- Upright member along each flank of a robot's frame; it carries the outer end of a rocker's pivot pin.
- Datum: top of the floor plate, under the wheel axle; y forward, z up.
- Pin: 20 mm, at y = −195, z = 32. Worst load 3.4 kN.
- A keeper plate for the pin needs two M5 screws at y = −181 and −209, z = 48.
- The drive wheel, 160 mm in diameter with its axle at z = 50, sits just inboard and must come out sideways through this member.
- Floor plate: slots 40.4 × 6.4 at y = ±150, and open between y = ±84.
- Cross members meet it at y = ±235.
- 3 mm leads cross at y = ±221, z = 2.5.
- 12 mm of width is free between a shelf and the outer cover.
- 2,000 a year, indoors.

The wheel decides the shape. Its top is 130 mm above the floor plate, so a straight low rail would be cut in two by the opening. I keep the rail 75 mm high at its ends and arch it to 168 mm over the wheel.

The opening is 168 mm wide with a round top centred on the axle, which gives 4 mm all round the tyre. A band 34 mm deep remains above it.

Laser-cut 6 mm S355 suits a flat profile like this and fits the narrow space. The pin bears with 3,400/(20 × 6) = 28 MPa. Its hole is reamed after welding, in line with the one in the inner rib, because welding shifts both. The M5 threads are also cut then.

Two tabs enter the floor plate. Half-round notches of 7 mm radius at the foot let the leads through, and two windows lighten the web.

The model, in CadQuery:

```python
"""Side rail. Arches over the wheel, which comes off through it."""

import cadquery as cq


def both_sides(spots):
    return [(side * x, y) for side in SIDES for x, y in spots]


SIDES = (1, -1)  # right, left; also front, rear
EDGE_LEAD_Y = 221
PLATE = 6
BASE_Z = 24
FLOOR_Z = BASE_Z + PLATE
RIB_TOP = 105
CROSS_Y = 235
TAB = 40
SIDE_TABS = (150,)
WHEEL_WELL = (157, 318, 84)  # from x, to x, half length; the base plate is open beyond, so that the wheel comes off sideways
ARCH_TOP, ARCH_SPAN = 198, (55, 150)  # the side rail over the wheel: half lengths at its top and foot
WAY_Z = 74
WAY_HEIGHT = 34
WAY_R = 10
RAIL_WINDOWS = [(-140, 44), (175, 80)]
WHEEL_D = 160
AXLE_Z = WHEEL_D / 2
PIVOT_Y = -195
PIVOT_Z = 62
PIVOT_D = 20
PIVOT_FLAT = 7
KEEPER = (44, 18)
KEEPER_SCREW = 14
KEEPER_Z = PIVOT_Z + PIVOT_FLAT + KEEPER[1] / 2

RIB_HEIGHT = RIB_TOP - FLOOR_Z
PIVOT_HOLE, KEEPER_HOLES = (PIVOT_Y, PIVOT_Z - FLOOR_Z), [(PIVOT_Y + s * KEEPER_SCREW, KEEPER_Z - FLOOR_Z) for s in SIDES]  # in a rib lying flat


def rib(half, tabs, ways=(), height=RIB_HEIGHT):
    """A rib lying flat: x along it, y up from the base plate."""
    plate = (
        cq.Workplane("XY")
        .box(2 * half, height, PLATE, centered=(True, False, False))
        .pushPoints(both_sides([(x, 0) for x in tabs]))
        .rect(TAB, 2 * (PLATE - 1))
        .extrude(PLATE)
    )
    for x, length in ways:
        window = (
            cq.Workplane("XY")
            .box(length, WAY_HEIGHT, PLATE, centered=(True, True, False))
            .edges("|Z")
            .fillet(WAY_R)
            .translate((x, WAY_Z - FLOOR_Z, 0))
        )
        plate = plate.cut(window)
    return plate


(top, foot), crown, opening = ARCH_SPAN, ARCH_TOP - FLOOR_Z, 2 * WHEEL_WELL[2]
arch = (
    cq.Workplane("XY")
    .polyline([(-foot, RIB_HEIGHT), (foot, RIB_HEIGHT), (top, crown), (-top, crown)])
    .close()
    .extrude(PLATE)
    .edges("|Z")
    .edges(">Y")
    .fillet(60)
)
wheel_opening = (
    cq.Workplane("XY")
    .slot2D(2 * (AXLE_Z - FLOOR_Z) + opening, opening, 90)
    .extrude(PLATE)
)
holes = (
    cq.Workplane("XY")
    .pushPoints(both_sides([(EDGE_LEAD_Y, 0)]))
    .circle(7)
    .pushPoints([PIVOT_HOLE])
    .circle(PIVOT_D / 2)
    .pushPoints(KEEPER_HOLES)
    .circle(5 / 2)
    .extrude(PLATE)
)

result = (
    rib(CROSS_Y + PLATE / 2, SIDE_TABS, ways=RAIL_WINDOWS)
    .union(arch)
    .cut(wheel_opening)
    .cut(holes)
)
```
